Behind the speed lever of a hand mixer, this part turns the switch's live wiper and keeps the beaters from being ejected while they run. Datum: pivot axis and the face under the wiper; z toward the lever, angles from the wiper's fingers; mm.

- Switch plate: bearing bore 7.6 across, z 0 to 4.25.
- Lever: flatted socket, 7.5 across, flat 3 from the axis, 4.7 deep from z 4.25; a 2.9 tapping screw comes through it.
- Wiper: 0.4 bronze, with 1.8 holes at (5.3, ±5.5).
- Ejector tooth: 3 wide, z -2.5 to -6.5, its end 8.4 from the axis, moving outwards. It lies at -37.5 degrees at off, and at -22.5 to +37.5 degrees at the five speeds. Block it within 1 at every speed, against 100 N; let it pass at off.
- 230 V on the wiper; warm.
- 200,000 a year.

The part holds live metal and a hard push, in a warm place, so I mould it in flame-retardant PBT with 30% glass.

A disc of 11 mm radius and 2 mm thickness carries the wiper on one face. Two 1.6 mm pegs pass through the wiper's holes and are heat-staked over it, which needs no metal fastener near the contacts.

From the same face a 7.5 mm post runs through the bearing. Its end has a flat that turns with the lever, and a pilot hole for the screw, which ties the two together across the plate.

On the other face stands a rib 3 mm high, from 9 to 11 mm radius. It starts about half a millimetre beyond the tooth's end. It spans -24 to +47 degrees: at the first speed rather more than half of the tooth lands on it, and at off the tooth passes with about 4 degrees to spare.

The model, in OpenSCAD:

```openscad
// Wiper carrier.

$fn = 96;

WALL = 2;
PLAY = 0.2;
RIB_DRAFT = 0.6;
FAN_SHAFT = 5;
FAN_FLAT = 2;
PLATE_T = 2.5;
POST_D = 7.5;
POST_H = 4.7;
POST_PILOT = 2.4;
CARRIER_R = 11;
LOCK_H = 3;
LOCK_ARC = [-24, 47];
STUD_R = 25;
STUD_PROUD = 0.3;
FEED_R = 17.5;
FEED_T = 0.5;
WIPER_T = 0.4;
PEG_D = 1.8;
PEGS = [[5.3, -5.5], [5.3, 5.5]];
FINGER_ROOT = 8;
FINGER_Y = 2.4;
DOME_H = 0.6;
DOMES = [[sqrt(pow(STUD_R, 2) - pow(FINGER_Y, 2)), FINGER_Y], [sqrt(pow(FEED_R, 2) - pow(FINGER_Y, 2)), -FINGER_Y]];
FINGER_SLOPE = asin((FEED_T - STUD_PROUD) / (DOMES[0][0] - DOMES[1][0]));
BUSH_H = STUD_PROUD + DOME_H + WIPER_T + (DOMES[0][0] - FINGER_ROOT) * sin(FINGER_SLOPE);
CARRIER_Z = -PLATE_T - BUSH_H;
eps = 0.01;

// How far a rib's face leans over that length.
function drafted(length) = length * tan(RIB_DRAFT);

function polar(r, angle) = [r * cos(angle), r * sin(angle)];

// Part of a ring, between two angles.
module sector(r0, r1, a0, a1) {
    n = ceil($fn * (a1 - a0) / 360);
    polygon(concat(
        [for (i = [0:n]) polar(r1, a0 + (a1 - a0) * i / n)],
        [for (i = [n:-1:0]) polar(r0, a0 + (a1 - a0) * i / n)]
    ));
}

// A drafted round post, sunk by eps into what it stands on.
module post(d, h) {
    translate([0, 0, -eps])
        cylinder(h = h + eps, r1 = d / 2 + drafted(eps), r2 = d / 2 - drafted(h));
}

// A disc with the lock rib on the side away from the lever, and toward the lever the wiper's pegs and the post that the lever is screwed to.
module carrier_blank(peg_length) {
    difference() {
        union() {
            // disc and lock rib
            difference() {
                translate([0, 0, -WALL - LOCK_H])
                    cylinder(h = WALL + LOCK_H, r = CARRIER_R);
                translate([0, 0, -WALL - LOCK_H - eps])
                    linear_extrude(LOCK_H + eps)
                        difference() {
                            circle(CARRIER_R + 1);
                            sector(CARRIER_R - WALL, CARRIER_R + 2, LOCK_ARC[0], LOCK_ARC[1]);
                        }
            }
            post(POST_D, -CARRIER_Z);
            translate([0, 0, -CARRIER_Z])
                flatted(POST_D - PLAY / 2, POST_H);
        }
        // pilot
        cylinder(
            h = POST_H - CARRIER_Z + eps,
            r1 = POST_PILOT / 2 - drafted(-CARRIER_Z),
            r2 = POST_PILOT / 2 + drafted(POST_H + eps)
        );
    }
    for (p = PEGS)
        translate([p[0], p[1], -eps])
            cylinder(h = peg_length + eps, d = PEG_D - PLAY);
}

// A drafted shaft with a driving flat.
module flatted(d, h) {
    x = FAN_FLAT * d / FAN_SHAFT;
    intersection() {
        post(d, h);
        rotate([90, 0, 0])
            linear_extrude(2 * d, center = true)
                polygon([
                    [-d, -1],
                    [x + drafted(1), -1],
                    [x - drafted(h + 1), h + 1],
                    [-d, h + 1]
                ]);
    }
}

// the pegs are heat-staked over the wiper
module stakes() {
    for (p = PEGS)
        translate([p[0], p[1], WIPER_T])
            cylinder(h = 0.7, r1 = 1.6, r2 = 1.2);
}

union() {
    carrier_blank(WIPER_T + eps);
    stakes();
}
```
